Four wheels of a rubber track need a carrier that joins them to the mower's body. Positions are (x rearward, z above ground) in mm; widths are centred on the wheels.
- Idlers, radius 67, at (73, 97) and (853, 97), each adjustable 20 either way. Rollers, radius 56, at (328, 86) and (573, 86).
- Rims are 24 wide. Each axle with its spacers is 69.5 long and takes an M12 bolt at both ends.
- The track's horns pass 53 wide, with tips at z 48 on the ground run and at 49 radius round the idlers.
- Two 50.8 square struts hold it from inboard, at (372, 98) and (622, 98).
- Any one wheel may take the full 2,500 N.
- Mud and stones must fall out.
- Two per machine, 600 a year.

Axles held at both ends call for two walls 69.5 mm apart, and an open underside lets the mud out. A channel laser-cut and folded from 4.76 mm S235 gives both in one piece.

The worst case is all the weight on the front idler, drawn fully out. At the front roller's bolt holes, 275 mm behind, it makes 690 N m on about 8,200 mm³, or 84 MPa.

The walls end at z 63, which is 15 mm above the horns. The top lies at z 134, lower than the wheels, so it has slots 32 mm wide through which the rims pass with 4 mm a side. The top also stops 20 mm beyond the idler axles. With the idlers in mid-travel, the horns clear its corner by 7 mm. From 12 mm further in they touch, so that end is only for fitting the track.

Idler bolts run in slots of 13 mm with 40 mm of travel, and roller bolts in plain 13 mm holes.

The model, in CadQuery:

```python
"""Track beam."""

import cadquery as cq

T_PLATE = 4.76
R_PLATE = 5
CLEAR = {3: 3.4, 5: 5.5, 6: 6.6, 8: 9, 10: 11, 12: 13}  # clearance holes
LUG_H = 14
BAND_T = 16
IDLER_R = 67
ROLLER_R = 56
IDLER_Z, ROLLER_Z = LUG_H + BAND_T + IDLER_R, LUG_H + BAND_T + ROLLER_R
IDLERS, ROLLERS = [(73, IDLER_Z), (853, IDLER_Z)], [(328, ROLLER_Z), (573, ROLLER_Z)]
WHEEL_BEARING = (20, 47, 14)
SPACER_L = 13.5
WHEEL_SHIM = 0.5
BEARING_END = SPACER_L / 2 + WHEEL_BEARING[2]
BEAM_IN = BEARING_END + WHEEL_SHIM + SPACER_L  # half the room between the beam's flanges
BEAM_OUT, BEAM_LOW, BEAM_TOP = BEAM_IN + T_PLATE, 63, 134
BEAM_NOSE, BEAM_STUB, WHEEL_SLOT_W, TENSION_TRAVEL = 42, 20, 32, 40

shoulder = BEAM_TOP - T_PLATE - R_PLATE - 2
(front, _), (rear, _) = IDLERS


def arch(half_width, top, radius):
    """A bar along the beam, from the shoulder up to top, with its upper edges rounded."""
    return (
        cq.Workplane("YZ", origin=(front - BEAM_STUB, 0, 0))
        .moveTo(0, (shoulder + top) / 2)
        .rect(2 * half_width, top - shoulder)
        .extrude(rear - front + 2 * BEAM_STUB)
        .edges("|X and >Z")
        .fillet(radius)
    )


channel = arch(BEAM_OUT, BEAM_TOP, R_PLATE + T_PLATE).cut(arch(BEAM_IN, BEAM_TOP - T_PLATE, R_PLATE))

flange = (  # flanges with round noses
    cq.Workplane("XZ", origin=(0, -BEAM_IN, 0))
    .moveTo((front + rear) / 2, (BEAM_LOW + shoulder) / 2)
    .rect(rear - front + 2 * BEAM_NOSE, shoulder - BEAM_LOW)
    .extrude(T_PLATE)
    .edges("|Y and <Z")
    .fillet(34)
    .edges("|Y and >Z")
    .fillet(20)
)
holes = (
    cq.Workplane("XZ", origin=(0, -BEAM_IN, 0))
    .pushPoints(IDLERS)
    .slot2D(TENSION_TRAVEL + CLEAR[12], CLEAR[12])
    .pushPoints(ROLLERS)
    .circle(CLEAR[12] / 2)
    .extrude(T_PLATE)
)
flange = flange.cut(holes)

wheel_slots = (  # the rims show through the top
    cq.Workplane("XY", origin=(0, 0, BEAM_TOP))
    .pushPoints([(x, 0) for x, _ in ROLLERS])
    .rect(2 * ROLLER_R, WHEEL_SLOT_W)
    .pushPoints([(x, 0) for x, _ in IDLERS])
    .rect(2 * IDLER_R + TENSION_TRAVEL, WHEEL_SLOT_W)
    .extrude(-T_PLATE)
    .edges("|Z")
    .fillet(3)
)

result = channel.union(flange).union(flange.mirror("XZ")).cut(wheel_slots)
```
